Please design the top shell of a palm-sized drone. Datum: floor, rotors' centre, nose to −y. It stands on a deck at z 29, within half widths of 12.4 at y −39.7, 21.8 at y 1 and 12.9 at y 40. Stay below z 45.

Six 1.4 × 5 thread-forming screws come from below through 1 mm seats. The seats' tops are at z 25.8 at (±8, −30.5) and (±16.5, 0), and at z 29.7 at (±8.2, 31.3).

Inside, clamp the flight board, a circuit board with its top at z 28.9, on the hull's tabs at (±11, 0) and (±12, 22). Keep down the light board, which stands on edge at y −33.8 to −33, 22.6 wide, with its top at z 28.95. A power switch at (0, 21) has its knob top at z 31.4, with 0.25 mm travel at most; the user works it through the shell. A video module 20 × 26 mm, centred at (0, 0) with its length along y and reaching z 36.7, gives off 0.9 W.

A separate 1 mm panel lies flush in the roof, y −23.2 to 22, up to 37 wide, on four hooks 2.2 wide at x ±7.7 on its end edges, which catch at z 30.4 in front and 32.2 at the rear. From y 16 back, a notch 9.2 to 12.4 wide in its rear edge leaves room for the power button. It must take 1.5 m drops. 200,000 a year.

ABS is stiff enough for a 1 mm shell that also clamps a board, and it moulds with a good skin. The side walls lean in as they rise, so the shell draws straight up.

Bosses of 3.2 mm with 1.1 mm pilots stand on the six seats, which leaves 4 mm of screw in each. Ribs reach down to 0.04 mm below the board's top, so they pinch it as the screws pull up. Two more ribs end 0.2 mm above the light board and keep it down.

The power button is a tongue cut out of the roof by a 0.6 mm slot and thinned to 0.9 mm at its root so that it bends. Its stem ends 0.1 mm above the knob, so a full press moves it 0.35 mm.

The panel lies in a 1 mm recess with a 0.4 mm groove round it. The ledge below is open over the video module, which gains height there. Five vents in the tail let heat out; they are open at the rim and need no side core.

The model, in CadQuery:

```python
"""Canopy."""

import math
import cadquery as cq

DRAFT = 1  # degrees, on bosses, vents and the hollow at the button's root
RIB_DRAFT = 0.5  # on ribs, catches and the button's stem
CORNER_R = 0.5  # inside corners of the ABS shells
PLAY = 0.2  # between moulded pieces that locate each other
LEAD_IN = 0.3  # on pilots
DECK_TOP = 29
SEAM = 0.15  # from the deck's top up to the light board's ribs, and between the panel's edge and the catches
NOSE_Y, TAIL_Y = -39.7, 40
ROOF_ROWS = [  # y, half width and height of the crease, and the crown over it
    (-42, 12.1, 29.9, 0.4), (-28, 9.8, 35, 0.6), (-14, 8.8, 38, 0.8), (0, 8.7, 39.2, 0.8),
    (14, 8.7, 39.1, 0.8), (28, 9, 37.7, 0.8), (42, 9.5, 34.7, 0.9)]
FLANK = [(0, 0), (5.2, 5.1), (15, 9.6)]  # out and down from the crease
FLANK_INSET = 0.4  # inner faces move in by this share of their depth, which keeps the wall even
CANOPY_SIDE = [(12.4, NOSE_Y), (12.9, -32), (13.3, -24), (14, -17), (15.5, -11.5), (18.7, -6.5), (21.2, -2.5), (21.8, 0.8),
               (20.9, 4.3), (18.6, 8.3), (16.2, 12.5), (14.4, 18), (13.5, 24), (13.1, 31), (12.9, TAIL_Y)]
CREASE_R = 1.5  # the creases are rounded inside, under the panel and on its ledge
CANOPY_WALL, ROOF_T = 1, 1
CANOPY_LEAN = 1.3  # its side wall leans in so far up to the crown, besides 0.3 all round
CROWN_Z = 41
PANEL_FRONT = [(9.4, -23.2)]
PANEL_SIDE = [(11, -22), (11.3, -18), (11.8, -13.7), (12.7, -10), (14.5, -6.8), (16.6, -4.2), (18.2, -1.3), (18.5, 1.6), (17.4, 4.7),
              (15.5, 7.6), (13.4, 11.1), (12, 15.1), (11.3, 21)]
PANEL_BACK = [(9.8, 22), (6.2, 22), (4.6, 16)]
PANEL_GAP, RECESS_R = 0.4, 0.25  # the groove round the panel, and the radius at its bottom
HOOK_X = 7.7
HOOK_W = 2.2
HOOK_T = 1.1
HOOK_BARB = 0.65
HOOK_ROWS = [(PANEL_FRONT[0][1], -1, 30.4), (PANEL_BACK[0][1], 1, 32.2)]  # the panel's edge, the way out, and z of the catch
LEDGE_OPENING = (20.8, -17, 14.5)  # width, from y, to y
THIN_ROOF = (-24.8, 23.8)  # before and behind these the roof carries no ledge
BUTTON_Y, BUTTON_R, BUTTON_SLOT = 22.6, 3.2, 0.6
BUTTON_NECK, BUTTON_ROOT = (2.3, 24.8), (3, 26.8)
BUTTON_RING_R, BUTTON_MARK, BUTTON_MARK_DEPTH = 1.5, 0.5, 0.15
STEM_Y, STEM_D, STEM_GAP = 20.6, 1.6, 0.1  # it stands clear of the switch
BUTTON_HINGE_X, BUTTON_HINGE_Y, BUTTON_HINGE_T = 5, (24.5, 30), 0.9  # the tongue and the roof round its root are thinned from inside
VENT_W, TAIL_VENT_XS, TAIL_VENT_H = 1.4, (-5, -2.5, 0, 2.5, 5), 2.8  # cooling air for the video module
BELLY_Z = 15.5
NOSE_SCREWS, WING_SCREWS, TAIL_SCREWS = [(8, -30.5), (-8, -30.5)], [(16.5, 0), (-16.5, 0)], [(8.2, 31.3), (-8.2, 31.3)]
SCREW_L = 5
PILOT_D = 1.1
BOSS_D = 3.2
SCREW_SEAT_Z = 24.8
CUP_TOP = 25.8
TAIL_SEAT_Z, TAIL_CUP_TOP = 28.7, 29.7  # the tail screws' seats stand higher
TAB_X = 10.2
TAB_YS = (0, 22)
ABS_RIB = 1.2
BOARD_T = 0.8
BOARD_Z = 28.1
BOARD_X = 11.4
BOARD_TOP = BOARD_Z + BOARD_T
BOARD_EAR_X = 12.5
BOARD_CRUSH = 0.04
SWITCH_H = 2.5
LIGHT_BOARD_Y = -33


def tan(degrees):
    return math.tan(math.radians(degrees))


def block(xs, ys, zs, taper=0):
    """A box between limits, drafted from the first height to the second."""
    width, depth, height = abs(xs[1] - xs[0]), abs(ys[1] - ys[0]), zs[1] - zs[0]
    draft = height * tan(taper)
    return cq.Workplane("XZ", origin=(sum(xs) / 2, sum(ys) / 2, zs[0])).wedge(
        width, height, depth, draft, draft, width - draft, depth - draft, centered=(True, False, True))


def posts(places, diameter, z0, z1, taper=0):
    """Round posts of that diameter at z0, narrowing toward z1."""
    points = cq.Workplane(origin=(0, 0, z0)).pushPoints(places)
    if taper:
        cone = cq.Solid.makeCone(diameter / 2, diameter / 2 - (z1 - z0) * tan(taper), z1 - z0)
        return points.eachpoint(lambda place: cone.moved(place), True)
    return points.circle(diameter / 2).extrude(z1 - z0)


def both_sides(points):
    return [*points, *[(-x, y) for x, y in reversed(points)]]


def plan(z, front, side, back, grow=0.0, lean=0.0):
    """A symmetric outline with straight ends and curved sides, grown all round and then narrowed by lean."""
    points = [cq.Vector(*p) for p in both_sides([*front, *side, *back])]
    moved = []
    for before, point, after in zip(points[-1:] + points, points, points[1:] + points[:1]):
        a, b = ((q - p).normalized().cross(cq.Vector(0, 0, 1)) for p, q in ((before, point), (point, after)))
        moved.append(point + (a + b) * (grow / (1 + a.dot(b))) - cq.Vector(math.copysign(lean, point.x), 0, 0))
    first, last = len(front), len(front) + len(side) - 1
    return (
        cq.Workplane(origin=(0, 0, z))
        .spline(moved[first:last + 1])
        .polyline(moved[last:len(moved) - last])
        .spline(moved[len(moved) - last - 1:len(moved) - first])
        .polyline([*moved[len(moved) - first - 1:], *moved[:first + 1]])
        .wire()
    )


def roof(depth=0.0):
    """A crowned top between two creases, and hollow flanks that fall from them; or the same so deep under the skin."""
    sections = []
    for y, half, height, crown in ROOF_ROWS:
        x, z = half - depth * FLANK_INSET, height - depth
        flank = [(x + out, z - down) for out, down in FLANK]
        section = (
            cq.Workplane("XZ", origin=(0, y, 0))
            .spline([(x, z), (x / 2, z + 0.65 * crown), (0, z + crown), (-x / 2, z + 0.65 * crown), (-x, z)])
            .threePointArc(*[(-u, v) for u, v in flank[1:]])
            .lineTo(-flank[-1][0], 15)
            .lineTo(flank[-1][0], 15)
            .lineTo(*flank[-1])
            .threePointArc(flank[1], flank[0])
            .wire()
        )
        if depth >= ROOF_T:  # round the creases of a short slice, and take its outline
            section = section.extrude(1).edges("|Y").edges(">Z").fillet(CREASE_R).faces(">Y").wires()
        sections.append(section.val())
    return cq.Workplane(obj=cq.Solid.makeLoft(sections))


def canopy_walls(inset=0.0, z0=DECK_TOP):
    """The canopy's plan, leaning in as it rises."""
    outlines = []
    for z in (z0, CROWN_Z):
        rise = (z - DECK_TOP) / (CROWN_Z - DECK_TOP)
        outlines.append(plan(z, [], CANOPY_SIDE, [], -inset - 0.3 * rise, CANOPY_LEAN * rise).val())
    return cq.Workplane(obj=cq.Solid.makeLoft(outlines, True))


def canopy_bay(depth, ys, closed):
    """The room under a length of roof of that thickness, with round corners. A closed bay has them at its ends too."""
    bay = (
        roof(depth)
        .intersect(canopy_walls(CANOPY_WALL, DECK_TOP - 2))
        .intersect(block((-25, 25), ys, (BELLY_Z, CROWN_Z)))
    )
    body = bay.val()

    def is_corner(edge):
        normals = [face.normalAt() for face in edge.ancestors(body, "Face").Faces()]
        upright = [n for n in normals if abs(n.z) < 0.3]
        walls = [n for n in upright if abs(n.y) < 0.9999]  # without the flat cuts across the bay
        under_top = any(n.z > 0.3 for n in normals)
        return len(walls) == 2 or (under_top and len(upright if closed else walls) > 0)

    return bay.edges().filter(is_corner).fillet(CORNER_R)


def canopy_rooms():
    """Under the ledge, the nose, the tail and the button."""
    front, back = THIN_ROOF
    return [canopy_bay(2 * ROOF_T, (front - 1, back + 1), False), canopy_bay(ROOF_T, (NOSE_Y, front), True), canopy_bay(ROOF_T, (back, TAIL_Y), True),
            posts([(0, BUTTON_Y)], 2 * (BUTTON_R + BUTTON_SLOT), DECK_TOP, CROWN_Z).intersect(roof(ROOF_T))]


def panel_prism(grow=0.0):
    z0 = DECK_TOP - 2
    return plan(z0, PANEL_FRONT, PANEL_SIDE, PANEL_BACK, grow).extrude(CROWN_Z - z0)


def panel_recess():
    recess = panel_prism(PANEL_GAP).cut(roof(ROOF_T))
    body = recess.val()

    def is_side_of_floor(edge):
        faces = edge.ancestors(body, "Face").Faces()
        return any(face.geomType() == "EXTRUSION" for face in faces) and any(face.normalAt().z < -0.3 for face in faces)

    return recess.edges().filter(is_side_of_floor).fillet(RECESS_R)


def roof_height(x, y):
    line = cq.Edge.makeLine(cq.Vector(x, y, 0), cq.Vector(x, y, CROWN_Z + 1))
    return max(vertex.Z for vertex in line.intersect(roof().val()).Vertices())


def button_slot():
    """The slot that frees the button's tongue: round the pad, then flaring back to the root."""
    slot = (
        cq.Workplane(origin=(0, BUTTON_Y, CROWN_Z))
        .circle(BUTTON_R + BUTTON_SLOT / 2)
        .circle(BUTTON_R - BUTTON_SLOT / 2)
        .extrude(-8)
    )
    flare = [BUTTON_NECK, BUTTON_ROOT]
    slot = slot.cut(cq.Workplane(origin=(0, 0, CROWN_Z)).polyline(both_sides(flare)).close().extrude(-8))
    (neck_x, neck_y), (root_x, root_y) = flare
    length = math.hypot(root_x - neck_x, root_y - neck_y)
    angle = math.degrees(math.atan2(root_y - neck_y, root_x - neck_x))
    for side in (1, -1):
        slot = slot.union(
            cq.Workplane(origin=(side * (neck_x + root_x) / 2, (neck_y + root_y) / 2, CROWN_Z))
            .slot2D(length + BUTTON_SLOT, BUTTON_SLOT, side * angle)
            .extrude(-8)
        )
    return slot


def button_hinge():
    """The hollow under the tongue's neck and root."""
    return block((-BUTTON_HINGE_X, BUTTON_HINGE_X), BUTTON_HINGE_Y, (DECK_TOP + 5, CROWN_Z), DRAFT).intersect(roof(BUTTON_HINGE_T))


def hook_blocks(half_width, along, heights, taper=0):
    """A block at each of the panel's hooks; along is measured out from the panel's edge, heights from the catch."""
    blocks = cq.Workplane()
    for edge, way, catch in HOOK_ROWS:
        for x in (HOOK_X, -HOOK_X):
            blocks = blocks.union(
                block((x - half_width, x + half_width), [edge + way * out for out in along], [catch + z for z in heights], taper))
    return blocks


def hook_holes():
    return hook_blocks(HOOK_W / 2 + 0.6, (-HOOK_T - HOOK_BARB - 0.2, PLAY / 2), (0, 9))


def tail_vents():
    vents = cq.Workplane()
    for x in TAIL_VENT_XS:
        vents = vents.union(
            block((x - VENT_W / 2, x + VENT_W / 2), (TAIL_Y - 2, TAIL_Y + 1), (DECK_TOP, DECK_TOP + TAIL_VENT_H), DRAFT))
    return vents


def make_canopy():
    seats = [(NOSE_SCREWS, CUP_TOP, SCREW_SEAT_Z), (WING_SCREWS, CUP_TOP, SCREW_SEAT_Z), (TAIL_SCREWS, TAIL_CUP_TOP, TAIL_SEAT_Z)]

    inner = cq.Workplane()  # bosses, ribs and posts
    for places, foot, _ in seats:
        inner = inner.union(posts(places, BOSS_D, foot, CROWN_Z, -DRAFT))
    for x, y in NOSE_SCREWS:  # these keep the light board down
        inner = inner.union(
            block((x - ABS_RIB / 2, x + ABS_RIB / 2), (LIGHT_BOARD_Y - 1.5, y), (DECK_TOP + SEAM, DECK_TOP + 7), -RIB_DRAFT))
    for side in (1, -1):  # and these clamp the flight board on the hull's tabs, at its middle and its ears
        for y, xs in zip(TAB_YS, ((TAB_X + 0.3, WING_SCREWS[0][0] - 1), (BOARD_X - 0.3, BOARD_EAR_X + 0.1))):
            inner = inner.union(
                block([side * x for x in xs], (y - ABS_RIB / 2, y + ABS_RIB / 2), (BOARD_TOP - BOARD_CRUSH, CROWN_Z), -RIB_DRAFT))
    inner = inner.union(hook_blocks(HOOK_W / 2 + 0.2, (SEAM, SEAM + ABS_RIB), (0, 9), -RIB_DRAFT))  # catches
    inner = inner.union(posts([(0, STEM_Y)], STEM_D, BOARD_TOP + SWITCH_H + STEM_GAP, CROWN_Z, -RIB_DRAFT))
    inner = inner.intersect(roof(ROOF_T / 2))

    mark = (
        cq.Workplane(origin=(0, BUTTON_Y, CROWN_Z))
        .circle(BUTTON_RING_R + BUTTON_MARK / 2)
        .circle(BUTTON_RING_R - BUTTON_MARK / 2)
        .extrude(-5)
        .union(cq.Workplane(origin=(0, BUTTON_Y, CROWN_Z)).circle(BUTTON_MARK).extrude(-5))
        .cut(roof(BUTTON_MARK_DEPTH))
    )

    width, front, back = LEDGE_OPENING
    opening = (
        cq.Workplane(origin=(0, (front + back) / 2, CROWN_Z))
        .rect(width, back - front)
        .extrude(-8)
        .edges("|Z")
        .fillet(2)
    )

    canopy = roof().intersect(canopy_walls())
    for room in canopy_rooms():
        canopy = canopy.cut(room)
    canopy = canopy.union(inner).cut(panel_recess()).cut(opening).cut(button_slot())
    for hollow in (mark, hook_holes(), tail_vents(), button_hinge()):
        canopy = canopy.cut(hollow)
    for places, foot, seat in seats:
        pilot_top = seat + SCREW_L + 0.7
        canopy = canopy.cut(posts(places, PILOT_D + LEAD_IN, foot, foot + LEAD_IN / 2, 45))
        canopy = canopy.cut(posts(places, PILOT_D, foot, pilot_top))
        if places is WING_SCREWS:  # these run out under the panel
            canopy = canopy.cut(posts(places, PILOT_D, pilot_top, CROWN_Z))
        else:  # cored on, against sink marks
            canopy = canopy.cut(posts(places, PILOT_D, pilot_top, roof_height(*places[0]) - ROOF_T - 0.3, 2 * DRAFT))
    return canopy


result = make_canopy()
```
